Inside the tail of a car charging connector's handle, something must take a pull of up to 160 N on the lead, so that the cores and their contacts stay unloaded. The lead has a smooth TPU jacket 15 mm across and enters from outside through a 15.8 mm bore, which opens at a flat shoulder into a round pocket 18.2 mm across; 10.3 mm from that shoulder, a rib with a 16.2 mm opening closes the pocket. The part is fitted while the lead's end is still free, works in damp air at -25 to +50 °C, and 30,000 are needed a year.

Between jacket and pocket there is only 1.6 mm all round, too little for a clamp with screws. A crimped tube fits. I saw it 10 mm long from soft brass tube, 18 mm outside and 16 mm inside, which slides over the 15 mm jacket. Brass takes the crimp without cracking, keeps its shape afterwards and doesn't rust.

The crimp makes a waist 3 mm long with a 13.5 mm bore, so it bites 0.75 mm into the jacket all round. If friction gave nothing, the step in the jacket would carry 160 N on 33.6 mm², or 4.8 MPa. The real grip depends on the jacket and needs a pull test.

Both ends stay round at 18 mm for 2 mm. Crimped right to the end, the tube would measure 15.8 mm, the same as the bore, and could pull through. As it is, a ring of 53 mm² bears on the shoulder at 160 / 53 = 3 MPa.

The part in CadQuery (millimetres):

```python
"""Ferrule."""

import cadquery as cq

FERRULE_D, FERRULE_BORE, FERRULE_LENGTH, CRIMP_D, CRIMP_BORE = 18, 16, 10, 15.8, 13.5


def turned(*profile):
    """A round body from (diameter, z) corners."""
    return (
        cq.Workplane("XZ")
        .polyline([(d / 2, z) for d, z in profile])
        .close()
        .revolve(360, (0, 0), (0, 1))
    )


outside, inside = ([(d, 0), (d, 2), (waist, 3.5), (waist, FERRULE_LENGTH - 3.5), (d, FERRULE_LENGTH - 2), (d, FERRULE_LENGTH)]
                   for d, waist in ((FERRULE_D, CRIMP_D), (FERRULE_BORE, CRIMP_BORE)))

result = turned(*outside, *inside[::-1])
```
